- Lets a child plug a standard 2 x 2 brick onto a rod connector, for a toy robot's nose and for the foot of its antenna.
- Connector, from its hub: socket floor at 6.15 mm, pocket 3.9 mm wide, locking ribs 2.5 mm apart at 8.0 mm, jaws ending at 11.3 mm. It is 5.8 mm wide, and the pin snaps in sideways.
- Brick: a central hole right through its 9.6 mm height, 4.72 mm diameter half way and 4.82 mm at both faces.
- The pin enters from the underside in one place, and from the top in the other. There it stands between four studs, 4.8 mm diameter and 1.8 mm high, at 8 mm pitch. It mustn't stick out at the far side.
- It holds less than 5 g, but is pulled out and put back often.
- 100,000 a year.

The hole is tight from about 1 mm inside each face, and most half way in, by 0.08 mm on a 4.8 mm shank. A solid shank would depend on the exact size of both parts, so I slit it 1.6 mm wide and let the halves spring. The slit starts 2.4 mm above the collar and has a round root. That is too high: the solid foot below it is up to 0.03 mm wider than the hole, so there the fit still depends on the exact size of both parts. The slit must start 1 mm above the collar. Acetal suits the repeated bending.

The shank is 9.4 mm long and ends 0.2 mm inside the brick. Between shank and rod end is a 5.6 mm collar, which fits in the 6.5 mm circle between the studs. Being 2.5 mm high, it holds the connector 0.7 mm clear of their tops. The other end is a 3.8 mm rod end with a flange and a 2.4 mm neck for the locking ribs.

The pin is moulded lying down, parted lengthwise and gated on its end.

CAD program (build123d, mm):

```python
"""Split pin. z = 0 is its rod end, 6.2 mm from the connector's hub; the shank points to +z."""

from types import SimpleNamespace
from build123d import *

END_PLAY = 0.05  # rod end to socket floor
SMALL = SimpleNamespace(rod=3.8, neck=2.4, flange=0.9, groove=1.8, plain=5.2, rib=1.4, edge=0.2, floor=6.15, reach=11.3, relief=0.15, throat=3.2, half=2.9, web=0.85, hole=4.0)
SEAT = SMALL.floor + END_PLAY  # hub to the end of a small rod
STUD_D = 4.8
COLLAR_D, COLLAR_H = 5.6, 2.5
SPLIT_L, SPLIT_W, SPLIT_ROOT = 9.4, 1.6, 2.4


def turned_rod(foot, steps, head, length):
    """Rod blank along z: a flanged, necked end of size foot, the steps (radius, z), and an end of size head or a plain one."""
    with BuildPart() as rod:
        with BuildSketch(Plane.XZ):
            with BuildLine():
                r, z = foot.rod / 2, foot.flange
                Polyline((0, length), (0, 0), (r - foot.edge, 0), (r, foot.edge), (r, z))
                ThreePointArc((r, z), (foot.neck / 2, z + foot.groove / 2), (r, z + foot.groove))
                if head:
                    top, z_top = head.rod / 2, length - head.flange
                    Polyline((r, z + foot.groove), *steps, (top, z_top - head.groove))
                    ThreePointArc((top, z_top - head.groove), (head.neck / 2, z_top - head.groove / 2), (top, z_top))
                    Polyline((top, z_top), (top, length - head.edge), (top - head.edge, length), (0, length))
                else:
                    Polyline((r, z + foot.groove), *steps, (0, length))
            make_face()
        revolve(axis=Axis.Z)
    return rod.part


JAW_DEPTH = SMALL.reach - SEAT + END_PLAY  # a pin's rod end, up to its collar
COLLAR_TOP = JAW_DEPTH + COLLAR_H
shank = SPLIT_L
root = SPLIT_ROOT

end = COLLAR_TOP + shank
with BuildPart() as pin:
    add(turned_rod(SMALL, [(SMALL.rod / 2, JAW_DEPTH), (COLLAR_D / 2, JAW_DEPTH), (COLLAR_D / 2, COLLAR_TOP), (STUD_D / 2, COLLAR_TOP),
                           (STUD_D / 2, end - 0.3), (STUD_D / 2 - 0.3, end)], None, end))
    with BuildSketch(Plane.XZ):
        with Locations((0, COLLAR_TOP + root + shank / 2)):
            SlotOverall(shank, SPLIT_W, rotation=90)
    extrude(amount=STUD_D, both=True, mode=Mode.SUBTRACT)

result = pin.part
```
